The plastic front cover of a centrifuge, about 1 kg with its keys, must come off from outside for service, with screws driven from above and below; a bracket at each of its four corners, 12,000 a year, makes the connection. Taking the cover's rear plane and the horizontal plate at that corner as datums, the cover has a boss for a 4.2 mm tapping screw 18 mm from the plate, and an M4 screw comes through the plate 16 mm behind the rear plane: up through the base at the lower corners, down through the deck at the upper ones. Around that screw the case leaves 28 mm of width, 30 mm of height and 32 mm of depth, and the only loads are the cover's weight and key presses of 6 N.

Two faces at right angles have to be joined, so this is a plain angle, laser cut from 3 mm S235, bent once and zinc plated.

The loads are a few newtons, so the thread sets the thickness. An M4 has a pitch of 0.7 mm and gets 3 / 0.7 = 4 turns in the sheet, enough to do without a nut that nobody could hold once the cover is on.

The upright leg has a 5 mm hole, 18 mm up, for the tapping screw into the boss. Its play of 0.8 mm lets the bracket be set square and to height on the cover before that screw is tightened; this is done with the cover off, as the screw's head then faces into the case, out of reach. On the case, the cover is lined up by the play of the M4 screws in their plates, whose holes are 4.5 mm in the base and 5 mm in the deck. The bracket then stays on the cover, and only the M4 screw is undone for service.

At 20 mm wide, 26 mm high and 24 mm deep it clears the case on all sides. Both holes lie on its middle line, so the same piece, turned over, fits the upper corners as well as the lower.

The model, in CadQuery:

```python
"""Cover bracket."""

import cadquery as cq

COVER_LUG = 18
COVER_TAP = 16
COVER_T = 3

t, w = COVER_T, 10

# The bent sheet, drawn from the side
bracket = (
    cq.Workplane("YZ")
    .moveTo(COVER_TAP + 8, 0)
    .lineTo(2 * t, 0)
    .tangentArcPoint((-2 * t, 2 * t))
    .lineTo(0, COVER_LUG + 8)
    .lineTo(t, COVER_LUG + 8)
    .lineTo(t, 2 * t)
    .tangentArcPoint((t, -t))
    .lineTo(COVER_TAP + 8, t)
    .close()
    .extrude(w, both=True)
)

# Lug hole in the upright leg
bracket = (
    bracket.copyWorkplane(cq.Workplane("XZ"))
    .pushPoints([(0, COVER_LUG)])
    .hole(5, t)
)

# Tap hole in the flat leg
bracket = (
    bracket.copyWorkplane(cq.Workplane("XY", origin=(0, 0, t)))
    .pushPoints([(0, COVER_TAP)])
    .hole(4, t)
)

result = bracket
```
